Our desk robot needs a drive wheel, 20,000 a year. It runs on paper, mats with 1 mm edges, and bare desks.

The servo turns at 560°/s, and the robot should reach at least 0.2 m/s. The chassis's soles are 26.7 below the axle; the wheel must reach 1 to 2 lower, so that it carries the weight. Load is about 0.8 N per wheel, and torque at stall 0.119 N m.

The wheel sits flat on a two-arm plastic horn. On the horn's axis a raised ring, 5.3 across, centres the wheel, and the screw that holds the horn is reached through it. The arms have pilot holes for 2 mm tapping screws, 28.5 apart. The screws are 6 long under a 5 mm flange, and should bite the whole 1.8 of the arm. Cost matters more than grip.

A radius of 28 puts the rim 1.3 below the soles and gives 560/360 x π x 0.056 = 0.27 m/s.

With cost ahead of grip, the wheel is one flat disc of 3 mm acrylic without a tyre. The laser cuts rim and holes in one set-up, so the rim runs true to the centre hole. Fifty-four scallops, 1 deep, give the rim edges to catch on a mat.

The centre hole is 5.5, which fits the horn's 5.3 ring with 0.2 of play and leaves the horn's screw in reach. Two 2.2 holes, 28.5 apart, pass the tapping screws. After 3 of wheel, 3 of screw remains, enough for the whole 1.8 of the arm. At stall each screw carries 0.119 / 0.0285 = 4.2 N.

The model, in CadQuery:

```python
"""Wheel."""

import cadquery as cq

SHEET = 3  # chassis and wheels: extruded acrylic to ISO 7823-2, 2.85 to 3.15
M2_CLEAR = 2.2
WHEEL_D = 56
WHEEL_TEETH = 54
SCALLOP_D = 2.5
SCALLOP_DEPTH = 1
WHEEL_BORE = 5.5
WHEEL_SCREW_PITCH = 28.5

wheel = (
    cq.Workplane("XY")
    .circle(WHEEL_D / 2)
    .extrude(SHEET)
    .faces(">Z")
    .workplane()
    .polarArray(WHEEL_D / 2 - SCALLOP_DEPTH + SCALLOP_D / 2, 180 / WHEEL_TEETH, 360, WHEEL_TEETH)
    .circle(SCALLOP_D / 2)
    .cutThruAll()
    .faces(">Z")
    .workplane()
    .hole(WHEEL_BORE)
    .faces(">Z")
    .workplane()
    .polarArray(WHEEL_SCREW_PITCH / 2, 0, 360, 2)
    .hole(M2_CLEAR)
)

result = wheel
```
